Two of these carry the tail end of a pool cleaner's lid and stop it when it stands open at 92°; 60,000 are needed a year, for use in pool water. From the hinge axis, each stands on a flat floor 33 mm below, which begins 7 mm ahead of the axis and has pilot holes for 3.5 mm screws 10 mm to either side and 1 mm behind. The lid straddles the block with two ribs 5.6 mm apart, on a grooved steel pin 4 mm across and 24 mm long that must stay put in the block while the lid turns on its ends; the shut lid's lower edge lies in a plane 13.7 mm from the axis, sloping up to the rear at 8.8°. A 50 N pull on the lid puts 25 N on each block. It may come at the lid's free edge, 300 mm from the axis, while the lid stands open and its tail bears on the block with a lever of about 14 mm.

The pin has to be held, the lid has to be stopped, and the same piece should serve left and right. So it is symmetrical, and moulded in acetal, which grips a pressed pin without cracking easily.

The eye is 3.9 mm for the 4 mm pin, whose grooved middle bites there. Its lug is about 3.7 mm wide at the pin and leaves nearly 1 mm to each of the lid's ribs. With at least 2.5 mm of wall round the hole, 25 N straight on the pin gives only 1.3 MPa.

Behind the eye the lug widens into a buttress. Its rear face leans exactly as the lid's edge does at 92°, so the lid lands on a face and not on a corner.

A pull on the open lid asks far more of the lug, and sets its depth. 25 N at 300 mm, against a stop at 14 mm, loads the pin with 25 × 300 / 14 + 25 = 560 N. 7 mm below the pin the lug is 3.85 mm thick. If it were only as deep as the eye needs, 10 mm, its section modulus would be 64 mm³ and it would bend at 560 × 7 / 64 = 61 MPa, about where acetal yields. So the lug reaches 4 mm further to the rear, from the eye down to the buttress. At 13.8 mm deep it has 122 mm³ and bends at 32 MPa, and it still clears the swinging lid.

The same pull tries to tip the block backward. The 3.8 mm foot therefore reaches 26 mm behind the axis, which gives the two screws a long lever.

CAD program (CadQuery, mm):

```python
"""Hinge block. Built about the hinge's axis. The buttress behind the eye stops the open lid."""

from math import atan, cos, radians, sin, tan
import cadquery as cq

DRAFT = 1  # degrees
LOW_DRAFT = tan(radians(0.6))  # ribs, bores and deep hidden walls
SIDES = (1, -1)  # left (+X) and right
SEAT_Z, SEAT_SLOPE = 233, 0.155  # the sloping plane on which the lid shuts
RECESS_Z = 210
HINGE_Y, HINGE_Z, HINGE_FOOT, HINGE_HEEL, LID_SWING = 153, 243, 3.8, 26, 92
HINGE_EYE = 3.9
HINGE_SCREWS = [(k * 10, 1) for k in SIDES]


def seat(y, over=0):
    return SEAT_Z + SEAT_SLOPE * y + over


base, lean = RECESS_Z - HINGE_Z, radians(LID_SWING) - atan(SEAT_SLOPE)
reach = (seat(HINGE_Y, 0.15) - HINGE_Z) * cos(atan(SEAT_SLOPE))


def stop(z):
    return ((reach - z * cos(lean)) / sin(lean), z)


foot = (
    cq.Workplane("XY", origin=(0, (HINGE_HEEL - 5) / 2, base))
    .sketch()
    .rect(30, HINGE_HEEL + 5)
    .vertices()
    .fillet(3)
    .finalize()
    .extrude(HINGE_FOOT, taper=DRAFT)
)

# deeper behind the eye than ahead of it, since a pull on the open lid bends the lug under the pin
lug = (
    cq.Workplane("YZ", origin=(-3, 0, 0))
    .polyline([(-5, base + 1), stop(base + 1), stop(-10), (9, -8), (8.5, 4.5), (-4.5, 4.5)])
    .close()
    .extrude(6)
    .edges(cq.selectors.NearestToPointSelector((0, 9, -8)))
    .fillet(3)
    .edges("|X and >Z")
    .fillet(4.4)
)
height = 6 - base
narrowing = 2 * LOW_DRAFT * height
cheeks = (
    cq.Workplane("XY", origin=(0, 7.5, base))
    .rect(4.4, 35)
    .workplane(offset=height)
    .rect(4.4 - narrowing, 35 - narrowing)
    .loft(ruled=True)
)

eye = cq.Workplane("YZ", origin=(-3, 0, 0)).circle(HINGE_EYE / 2).extrude(6)
screws = cq.Workplane("XY", origin=(0, 0, base)).pushPoints(HINGE_SCREWS).circle(3.9 / 2).extrude(4)

result = foot.union(lug.intersect(cheeks)).cut(eye).cut(screws)
```
